This is the end section of a belt transfer's rear side wall, 25 a year. Datum: the return shaft's axis on the wall's inner face; x toward the machine's middle, z up, mm.

- Table at z -159: M10 at x -70 and 350, 12.7 behind the face.
- Next section at x 450: one 8 mm dowel, z 45, 12.7 behind the face.
- Bearing housing, inside: 71.85 spigot, M8 screws at ±38, ±38. It moves 3 outward and 10 inward, pulling 800 N.
- Tensioner: M6 at x -72, z ±20.
- Steel rail, 25.2 high, top at z 95, from x -10: M8 at x 90 and 380, z 78.5. Press load 1 kN.
- Return ledge: M5 at x 107 and 407, z -117.6.
- Spacers, 25.4 diameter, at (190, 32) and (380, -40), M8 from outside.
- Flush outer cover, 124 square, 3 thick, centred at (0, 8), M3 screws at ±57, ±57 from its centre.
- Sensor M8 x 1 at (-80, -67).

Nests pass above z 110.

Almost everything here bolts to one flat plate, so I mill it from 25.4 mm 6061, working from both faces. The thickness leaves 7.7 mm of metal on each side of the M10 threads in the lower edge. The plate is 590 x 268 mm, and its top at z 109 stays just under the nests.

The bearing housing sits in a slot 72.1 mm high with 13 mm of travel. Its four screws have slots of the same travel, counterbored so that the heads lie under the cover. The cover has its own recess, 3 mm deep with rounded corners that the cutter can reach.

A 2 mm recess along the inner face gives the rail a ledge, so the press load does not hang on the screws. Seats 2 mm deep centre the spacers, and their M8 heads are sunk from outside.

The dowel's hole has to be a free fit here, so that the section pulls off its neighbour. An m6 dowel measures up to 8.015 mm and would bind in a hole of 8.00 mm, so I ream it to 8.03 mm, which leaves the largest dowel 0.015 mm of play. The upper outer corner is cut at 45 degrees.

CAD program (build123d, mm):

```python
"""Rear return wall."""

import math
from functools import cache
from build123d import *

RIGHT = (1, 0, 0)
LEFT = (-1, 0, 0)
BACK = (0, 1, 0)
UP = (0, 0, 1)
DOWN = (0, 0, -1)
PITCH = {3: 0.5, 4: 0.7, 5: 0.8, 6: 1, 8: 1.25, 10: 1.5, 12: 1.75, 16: 2}
CORE = {3: 2.5, 4: 3.3, 5: 4.2, 6: 5, 8: 6.8, 10: 8.5, 12: 10.2, 16: 14}
CLEAR = {3: 3.4, 4: 4.5, 5: 5.5, 6: 6.6, 8: 9, 10: 11, 12: 13.5, 16: 17.5}
COUNTERBORE = {3: 6, 4: 8, 5: 10, 6: 11, 8: 14}
DRILL_POINT = math.tan(math.radians(31))  # 118 degrees
LEAD_IN, PRESS, SLIP = 0.5, 0.02, 0.01
PIN_L = {3: 10, 5: 16, 8: 24}  # a dowel's length, by its diameter
TABLE_TOP = 730
SHAFT_Z = 889
SHAFT_X = 750
TRANSFER_L, MODULE_L = 1780, 600
WALL_IN, WALL_T, WALL_H, WALL_CORNER = 72, 25.4, 268, 45
WALL_BOTTOM = TABLE_TOP - SHAFT_Z
WALL_TOP = WALL_BOTTOM + WALL_H
WALL_SCREWS, WALL_DOWELS, JOINT_DOWEL = (-820, -400, -200, 200, 400, 820), (-260, 260), 45  # a round dowel and a diamond pin, both in the middle section
DOWEL, DOWEL_L = 8, PIN_L[8]
JOINT_FREE = 0.03  # an end section pulls off its dowel, which is up to 8.015 (m6)
COVER, COVER_T, COVER_R, COVER_Z, COVER_SCREW = 124, 3.04, 6.5, 8, 57  # a cutter leaves the recess's corners round
COVER_X = {-1: -SHAFT_X, 1: SHAFT_X + 15}
CARRIER_T = 12
CARRIER_UNDER = 98
CARRIER_TOP = CARRIER_UNDER + CARRIER_T
HOUSING_SCREW = 38
SPIGOT = 72
SPIGOT_L = 4
HOUSING_GRIP = 13
HOUSING_SCREWS = [(x, z) for x in (-HOUSING_SCREW, HOUSING_SCREW) for z in (-HOUSING_SCREW, HOUSING_SCREW)]
SLACKEN, TIGHTEN = 10, 3  # the belts' tensioner
TENSION_X = -822
TENSION_SCREWS = (-20, 20)
SPACERS = [(s * x, z) for s in (-1, 1) for x, z in ((560, 32), (370, -40), (230, 32))]
SPACER_D = 25.4
SPACER_GRIP = 12
SPACER_SEAT = 2
RAIL_L, RAIL_W, RAIL_H, LEDGE, RAIL_SCREW_Z = 1520, 31.75, 25.2, 2, 78.5  # the rails run on to the shafts
RAIL_SCREWS = (-660, -370, -110, 110, 370, 660)
STRIP = (746, RAIL_W - LEDGE, 3)
RAIL_TOP = CARRIER_UNDER - STRIP[2]
RETURN_GUIDE = (684, 31, 15)
RETURN_GUIDE_X = 343
RETURN_GUIDE_SCREWS = (-300, 0, 300)
RETURN_Z = -CARRIER_TOP - 0.1 - RETURN_GUIDE[2] / 2
REFERENCE = (-830, -67)  # on the return pulley's arc, where the gaps between the carriers stand open
FLANGE_SPIGOT = 90
FLANGE_SCREWS = [(x, z) for x in (-47, 47) for z in (-20, 20)]
COUPLING_Y = 77
COUPLING_SCREW = (25, 11)
KEY_WAY = 9


def block(x0, x1, y0, y1, z0, z1, mode=Mode.ADD):
    with Locations(((x0 + x1) / 2, (y0 + y1) / 2, (z0 + z1) / 2)):
        Box(abs(x1 - x0), abs(y1 - y0), abs(z1 - z0), mode=mode)


def turned(profile, points=((0, 0, 0),), way=UP, mode=Mode.ADD):
    """Revolves an outline of (diameter, distance along way) at each point."""
    corners = [p for k, p in enumerate(profile) if p != profile[k - 1]]
    solid = Solid.revolve(Face(Wire.make_polygon([(d / 2, 0, z) for d, z in corners])), 360, Axis.Z)
    add([Plane(p, z_dir=way).location * solid for p in points], mode=mode)


def holes(profile, points, way):
    if points:
        turned([(0, 0), *profile, (0, profile[-1][1])], points, way, Mode.SUBTRACT)


def drilled(d, depth, points, way, blind=False):
    holes([(d, 0), (d, depth)] + [(0, depth + d / 2 * DRILL_POINT)] * blind, points, way)


def reamed(d, depth, points, way, blind=False):
    holes([(d + 2 * LEAD_IN, 0), (d, LEAD_IN), (d, depth)] + [(0, depth + d / 2 * DRILL_POINT)] * blind, points, way)


def tapped(size, depth, points, way):
    """A blind thread, with the tap drill two pitches deeper."""
    floor = depth + 2 * PITCH[size]
    holes([(size, 0), (size, depth), (CORE[size], depth), (CORE[size], floor), (0, floor + CORE[size] / 2 * DRILL_POINT)], points, way)


def counterbored(size, depth, grip, points, way):
    holes([(COUNTERBORE[size], 0), (COUNTERBORE[size], depth - grip), (CLEAR[size], depth - grip), (CLEAR[size], depth)], points, way)


def outline(corners):
    """A face through (x, y) or (x, y, radius) corners."""
    face = Face(Wire.make_polygon([c[:2] for c in corners]))
    for x, y, radius in (c for c in corners if len(c) == 3):
        face = face.fillet_2d(radius, [face.vertices().sort_by_distance((x, y, 0))[0]])
    return face


def rounded(x0, x1, y0, y1, radius):
    return outline([(x0, y0, radius), (x1, y0, radius), (x1, y1, radius), (x0, y1, radius)])


def oblong(x0, x1, y, width):
    """A slot between two centres on a line along x."""
    r = width / 2
    return Face(Wire([Edge.make_line((x0, y - r), (x1, y - r)), Edge.make_three_point_arc((x1, y - r), (x1 + r, y), (x1, y + r)),
                      Edge.make_line((x1, y + r), (x0, y + r)), Edge.make_three_point_arc((x0, y + r), (x0 - r, y), (x0, y - r))]))


def octagon(half_x, half_y, corner):
    quarter = [(half_x, half_y - corner), (half_x - corner, half_y)]
    half = quarter + [(-x, y) for x, y in quarter[::-1]]
    return half + [(-x, -y) for x, y in half]


def along_y(face, y0, y1, mode=Mode.ADD):
    """Extrudes a face drawn in (x, z)."""
    extrude(Plane.XZ.offset(-y0) * face, y1 - y0, dir=BACK, mode=mode)


def square(half):
    return [(a, b) for a in (-half, half) for b in (-half, half)]


def wall(section, side):
    """A wall's return (-1), middle (0) or drive (1) section, at the front (-1) or rear (1); its inner face is y = 0.
    x = 0 is the middle between the two shafts, so the return shaft's axis, the brief's datum, lies at x = -750, z = 0."""
    x0, x1 = sorted((section * MODULE_L / 2, section * TRANSFER_L / 2)) if section else (-MODULE_L / 2, MODULE_L / 2)
    inner, outer, outward, inward = 0, side * WALL_T, (0, side, 0), (0, -side, 0)
    here = lambda points, y: [(x, y, z) for x, z in points if x0 < x < x1]
    span = lambda a, b: sorted((side * a, side * b))
    shaft = section * SHAFT_X
    with BuildPart() as part:
        along_y(outline([(-TRANSFER_L / 2, WALL_BOTTOM), (TRANSFER_L / 2, WALL_BOTTOM), *[(x, z + WALL_TOP - WALL_H) for x, z in octagon(TRANSFER_L / 2, WALL_H, WALL_CORNER)[:4]]]), *span(0, WALL_T))
        block(x0, x1, -WALL_T, WALL_T, WALL_BOTTOM, WALL_TOP, Mode.INTERSECT)
        along_y(rounded(-RAIL_L / 2 - 10, RAIL_L / 2 + 10, RAIL_TOP - RAIL_H, RAIL_TOP + 0.3, COVER_R), *span(0, LEDGE), Mode.SUBTRACT)
        drilled(SPACER_D + 0.2, SPACER_SEAT, here(SPACERS, inner), outward)
        tapped(8, 15.5, here([(x, RAIL_SCREW_Z) for x in RAIL_SCREWS], side * LEDGE), outward)
        tapped(5, 16, here([(s * RETURN_GUIDE_X + x, RETURN_Z) for s in (-1, 1) for x in RETURN_GUIDE_SCREWS], inner), outward)
        tapped(10, 21, [(x, outer / 2, WALL_BOTTOM) for x in WALL_SCREWS if x0 < x < x1], UP)
        for x, way in ((x0, RIGHT), (x1, LEFT)):
            if abs(x) == MODULE_L / 2:
                reamed(DOWEL + JOINT_FREE if section else DOWEL - PRESS, DOWEL_L / 2 + 0.5, [(x, outer / 2, JOINT_DOWEL)], way, blind=True)
        if side < 0:
            tapped(8, 15.5, here(SPACERS, side * SPACER_SEAT), outward)
            reamed(DOWEL + SLIP, DOWEL_L / 2 + 1, [(x, outer / 2, WALL_BOTTOM) for x in WALL_DOWELS if x0 < x < x1], UP, blind=True)
        else:
            counterbored(8, WALL_T, SPACER_GRIP, here(SPACERS, outer), inward)
            drilled(8, WALL_T, here([REFERENCE], outer), inward)
        if (section, side) == (1, 1):
            drilled(FLANGE_SPIGOT, WALL_T - SPIGOT_L, [(shaft, outer, 0)], inward)
            tapped(6, 14, [(shaft + x, outer, z) for x, z in FLANGE_SCREWS], inward)
            drilled(KEY_WAY, WALL_TOP, [(shaft + COUPLING_SCREW[0], COUPLING_Y + COUPLING_SCREW[1] - WALL_IN, WALL_TOP)], DOWN)  # reaches the coupling's inner screw
        elif section:
            x, half = COVER_X[section], COVER / 2 + 0.2
            along_y(rounded(x - half, x + half, COVER_Z - half, COVER_Z + half, COVER_R), *span(WALL_T - COVER_T, WALL_T), Mode.SUBTRACT)
            tapped(3, 8, [(x + a, outer - side * COVER_T, COVER_Z + b) for a, b in square(COVER_SCREW)], inward)
        if section > 0:
            drilled(SPIGOT, WALL_T, [(shaft, inner, 0)], outward)
            counterbored(8, WALL_T, HOUSING_GRIP, [(shaft + x, outer, z) for x, z in HOUSING_SCREWS], inward)
        if section < 0:
            slot = lambda x, z, width: oblong(shaft + x - TIGHTEN, shaft + x + SLACKEN, z, width)
            along_y(slot(0, 0, SPIGOT + 0.1), *span(0, WALL_T), Mode.SUBTRACT)
            for x, z in HOUSING_SCREWS:
                along_y(slot(x, z, CLEAR[8]), *span(0, WALL_T), Mode.SUBTRACT)
                along_y(slot(x, z, COUNTERBORE[8]), *span(HOUSING_GRIP, WALL_T), Mode.SUBTRACT)
            tapped(6, 14, [(TENSION_X, inner, z) for z in TENSION_SCREWS], outward)
    return part.part


@cache
def make_rear_return_wall():
    return wall(-1, 1)


result = make_rear_return_wall()
```
